One kind of washer is to hold every hub on the shaft ends of a pallet shuttle, 25 to a vehicle and so 5,000 a year. Each sits under an M8 countersunk screw in the shaft's end. It bears on wheel and sprocket hubs of 25 mm bore, on one sprocket hub of 30 mm bore, and on the inner rings of bearings, which measure 30 mm inside and 40 mm outside and turn beside a fixed seal. In the wheels it lies in a recess 40 mm across and 6.5 mm deep, which a flat cap closes, so nothing may stand out of it.

The bearing sets the diameter. The washer has to reach past the 30 mm bore onto the inner ring, yet stay inside 40 mm so that it can't rub on the seal. At 36 mm it overlaps the ring by 3 mm all round, and it leaves 2 mm a side in the wheel's recess.

The recess sets the thickness. At 6 mm the washer stays 0.5 mm under the cap. The screw's head is 17.9 mm across and sinks flush in a 90° countersink 4.5 mm deep, which leaves 1.5 mm of plain 9 mm hole below it.

I turn it from C45 bar in one chucking, with chamfered edges, and zinc plate it. At 5,000 a year one common part is worth more than saving a little steel at the smaller hubs.

CAD program (CadQuery, mm):

```python
"""End washer."""

import cadquery as cq

WASHER_D, WASHER_T = 36, 6
CLEAR = {3: 3.4, 4: 4.5, 5: 5.5, 6: 6.6, 8: 9, 10: 11, 12: 13.5, 14: 15.5}
SINK = 2.24  # ISO 10642 head, in diameters

washer = (
    cq.Workplane("XY")
    .circle(WASHER_D / 2)
    .extrude(WASHER_T)
    .edges("%CIRCLE")
    .chamfer(0.5)
    .faces(">Z")
    .workplane()
    .cskHole(CLEAR[8], SINK * 8, 90)
)

result = washer
```
